- Two of these hold a robot's battery down in its tray; 600 a year.
- The pack is 100 mm long in the strap's direction and 104 mm high, with a flat top and edges rounded to 3 mm.
- It lies on foam 5 mm thick, which should be squeezed to 3.5 mm so that the pack can't rattle.
- The straps also keep the pack from sliding lengthwise.
- Tray floor: flat, 142 mm long, with M4 screw holes 63 mm each side of the pack's middle.
- Shock load: 55 N upward on each strap.
- A plate hangs 117 mm above the tray floor.
- Fitted from above by hand; indoor use.

A rigid strap suits this better than a webbing belt, because its height sets the foam's squeeze without any adjusting. The underside of its top lies 107.5 mm above the tray: 104 for the pack and 3.5 for the foam.

I bend it to a top hat from 20 × 2 mm flat bar. The legs leave 0.5 mm at each end of the pack, so they also stop it lengthwise. The feet run out to the tray's ends, each with a 4.5 mm hole.

Under 55 N each leg pulls with 27.5 N, 11.5 mm from its screw. That bends the foot with 0.32 N m at the screw, or 31 MPa in the 15.5 mm of width that the hole leaves, so 2 mm is ample. Its top ends at 109.5 mm, well under the plate above. Flat bar comes at its final width, so only the length and two holes have to be cut.

CAD program (build123d, mm):

```python
"""Battery strap."""

from build123d import *

CLEAR = {3: 3.4, 4: 4.5, 5: 5.5, 6: 6.6}
SHEET = 2
BATTERY = (156, 100, 104)
MAT_FITTED = 3.5  # the straps squeeze the foam by 30%
TRAY_L = 142
STRAP_W = 20
STRAP_SCREW_Y = 63


def folded(plane, middle, t, radius):
    """The section of a folded sheet, from the corners of its middle line."""
    points = [Vector(*p) for p in middle]
    normals = [Vector(a.Y - b.Y, b.X - a.X).normalized() for a, b in zip(points, points[1:])]
    shifts = [v * (t / 2) for v in (normals[0], *((m + n) / (1 + m.dot(n)) for m, n in zip(normals, normals[1:])), normals[-1])]
    with BuildSketch(plane) as section:
        Polygon(*[p - s for p, s in zip(points, shifts)], *[p + s for p, s in zip(points, shifts)][::-1], align=None)
        for p, s, m, n in zip(points[1:], shifts[1:], normals, normals[1:]):
            inward = s if m.cross(n).Z > 0 else -s
            for corner, r in ((p + inward, radius), (p - inward, radius + t)):
                fillet(section.vertices().sort_by_distance(corner)[0], r)
    return section.sketch


HALF = SHEET / 2
STRAP_LEG, STRAP_RISE = BATTERY[1] / 2 + 0.5 + HALF, MAT_FITTED + BATTERY[2] + HALF
STRAP_LINE = [(-TRAY_L / 2, HALF), (-STRAP_LEG, HALF), (-STRAP_LEG, STRAP_RISE), (STRAP_LEG, STRAP_RISE), (STRAP_LEG, HALF), (TRAY_L / 2, HALF)]

with BuildPart() as strap:
    extrude(folded(Plane.YZ, STRAP_LINE, SHEET, SHEET), STRAP_W / 2, both=True)
    with Locations((0, STRAP_SCREW_Y), (0, -STRAP_SCREW_Y)):
        Hole(CLEAR[4] / 2)

result = strap.part
```
